A motor with a brake stands out behind the top of a dispensing robot's travelling head, and needs a guard that also carries the moving end of a cable chain, with a load of about 5 N. Take the top rear edge of the head as datum (y right, d rearward, z down): the motor is 56.4 mm square and 116 mm long on an axis at y −19, z 38, its plug reaches y 17.2, and the head's top is a flat 95 mm wide and 36.5 mm deep with M4 screws at y ±37, 6.5 mm ahead of the edge. The chain's bracket sits at d 120.5 on two M3 screws at y −1.3, z 54.5 and y 5.1, z 60.8; resting chain lies below z 100 and behind d 126.5, the motor runs warm, and 300 a year are wanted.

Three sides and a top are needed, and the underside can stay open for the cables. Warm air collects under the closed top, so the motor's temperature is to be tested. The hood is one laser-cut blank of 1.5 mm DC01 with three bends: sides and back fold down from the top. The rear corners stay open, so no welding is needed.

Inside, the back is 3 mm behind the brake and the left side is 1.8 mm from the motor. The right side is 17 mm beyond the plug, for the leads to turn. The walls end at z 82.5, about 16 mm below the motor and 17 mm above the resting chain.

The top runs 14 mm forward onto the head, widened to 95 mm, with two 4.5 mm holes for the M4 screws already there.

The back has two 4.2 mm holes for self-clinching M3 nuts, because nobody can hold a nut behind it once the motor is in. Tumbling takes off the sharp edges before powder coating.

The model, in build123d:

```python
"""Motor hood. Covers the motor and its brake, and carries the chain's moving end. x runs down, y right and z forward, from the middle of the head's rear face, 131 mm below its top edge. Sides and back are bent down from the top."""

from build123d import *

CLEARANCE = {3: 3.4, 4: 4.5, 5: 5.5, 6: 6.6, 8: 9}  # ISO 273 medium
CLINCH_HOLE = {3: 4.2, 4: 5.4}
SHEET, SHEET_R = 1.5, 1.5
BED_Z = 22
BED_T = 15
BED_TOP = BED_Z + BED_T
SKIM = 1
BED_SEAT = BED_TOP - SKIM
PEDESTAL = (124, 30, 68)
SHIFT = {"X": -126, "Y": -66, "Z": 0}  # each carriage's place from mid-travel
MODULE_W = 95
WALL_TOP = 36.5
WING_T = 8
WING_TOP = WALL_TOP + 1 + WING_T
Y_MIDDLE = 222.5
Y_SEAT = BED_SEAT + PEDESTAL[2]
COLUMN_Y = 340
BEAM_Z = 414
BEAM_WEB_Y = COLUMN_Y + WALL_TOP
BEAM_TOP = BEAM_Z + MODULE_W / 2
Z_MIDDLE, Z_LENGTH, Z_CAP_T = 450, 244, 9
Z_CAP_SCREWS = (37, 6.5)
HOOD_Y, HOOD_DEEP, HOOD_H, HOOD_LAP, HOOD_RELIEF = (-50.5, 36), 120.5, 84, 14, 2
LINK = 20
LINK_H = 18
LINK_BEND = 30
CHAIN_X = 158
CHAIN_Y = 471.5
CHAIN_FLAT = 19
CHAIN_Z = BEAM_TOP + SHEET
CHAIN_DROOP = (3, 18, 18, 6)
CHAIN_SCREWS = (14, 23)
BRACKET_T = 3
BRACKET_HOLE = 27
CHAIN_BENDS = [0] * CHAIN_FLAT + [LINK_BEND] * (180 // LINK_BEND) + list(CHAIN_DROOP)
DOWN = (Align.CENTER, Align.CENTER, Align.MAX)
BOTH = (-1, 1)


def facing(way, *points):
    """Places whose z axis points the given way."""
    turn = {"+z": (0, 0, 0), "-z": (180, 0, 0), "+x": (0, 90, 0), "-x": (0, -90, 0), "+y": (-90, 0, 0), "-y": (90, 0, 0)}[way]
    return [Location(point, turn) for point in points]


def drilled(d, depth):
    Cylinder(d / 2, depth, align=DOWN, mode=Mode.SUBTRACT)


def block(xs, ys, zs, mode=Mode.ADD):
    """A box between two values on each axis."""
    with Locations((sum(xs) / 2, sum(ys) / 2, sum(zs) / 2)):
        Box(abs(xs[1] - xs[0]), abs(ys[1] - ys[0]), abs(zs[1] - zs[0]), mode=mode)


def strip_section(points, thickness=SHEET, radius=SHEET_R):
    """Bent sheet whose outer face runs anticlockwise through the points."""
    outer = [Vector(p) for p in points]
    inward = [(b - a).normalized().rotate(Axis.Z, 90) for a, b in zip(outer, outer[1:])]
    inner = [p + (m + n) * thickness / (1 + m.dot(n)) for p, m, n in zip(outer, inward[:1] + inward, inward + inward[-1:])]
    with BuildSketch() as section:
        with BuildLine():
            Polyline(*outer, *inner[::-1], close=True)
        make_face()
        for bends, r in ((outer[1:-1], radius + thickness), (inner[1:-1], radius)):
            fillet([section.vertices().sort_by_distance(p)[0] for p in bends], r)
    return section.sketch


FRAME = {"X": Plane((0, BEAM_WEB_Y, BEAM_Z), x_dir=(1, 0, 0), z_dir=(0, -1, 0)).location,
         "Y": Plane((0, Y_MIDDLE, Y_SEAT), x_dir=(0, 1, 0), z_dir=(0, 0, 1)).location,
         "Z": Plane((SHIFT["X"], BEAM_WEB_Y - WING_TOP, Z_MIDDLE), x_dir=(0, 0, -1), z_dir=(0, -1, 0)).location}


def chain_path():
    """The place of each link, from the fixed end on; the last is the moving end's."""
    place, path = Location((CHAIN_X, CHAIN_Y, CHAIN_Z + LINK_H / 2), (0, 180, 0)), []
    for bend in CHAIN_BENDS:
        path.append(place := place * Rot(0, bend, 0))
        place = place * Pos(LINK)
    return path


CHAIN = chain_path()
HOOD_BACK = BEAM_WEB_Y - WING_TOP + HOOD_DEEP
BRACKET = CHAIN[-1] * Pos(0, 0, -LINK_H / 2 - BRACKET_T)
BRACKET_SCREWS = [BRACKET * place for x in CHAIN_SCREWS for place in facing("+y", (x, HOOD_BACK - CHAIN_Y, BRACKET_HOLE))]

top, (left, right) = -Z_LENGTH / 2 - Z_CAP_T - SHEET, HOOD_Y
low, corner = top + HOOD_H, SHEET + SHEET_R + HOOD_RELIEF / 2
with BuildPart() as hood:
    extrude(Plane.XY.offset(corner - HOOD_DEEP) * strip_section([(low, right), (top, right), (top, left), (low, left)]), amount=HOOD_DEEP - corner - HOOD_RELIEF, dir=(0, 0, 1))
    extrude(Plane.XZ.offset(-left - corner) * strip_section([(top, HOOD_LAP), (top, -HOOD_DEEP), (low, -HOOD_DEEP)]), amount=right - left - 2 * corner, dir=(0, 1, 0))
    block((top, top + SHEET), (-MODULE_W / 2, MODULE_W / 2), (0, HOOD_LAP))
    with Locations(*facing("-x", *[(top, s * Z_CAP_SCREWS[0], Z_CAP_SCREWS[1]) for s in BOTH])):
        drilled(CLEARANCE[4], SHEET)
    with Locations(*[FRAME["Z"].inverse() * place for place in BRACKET_SCREWS]):
        drilled(CLINCH_HOLE[3], SHEET)

result = hood.part
```
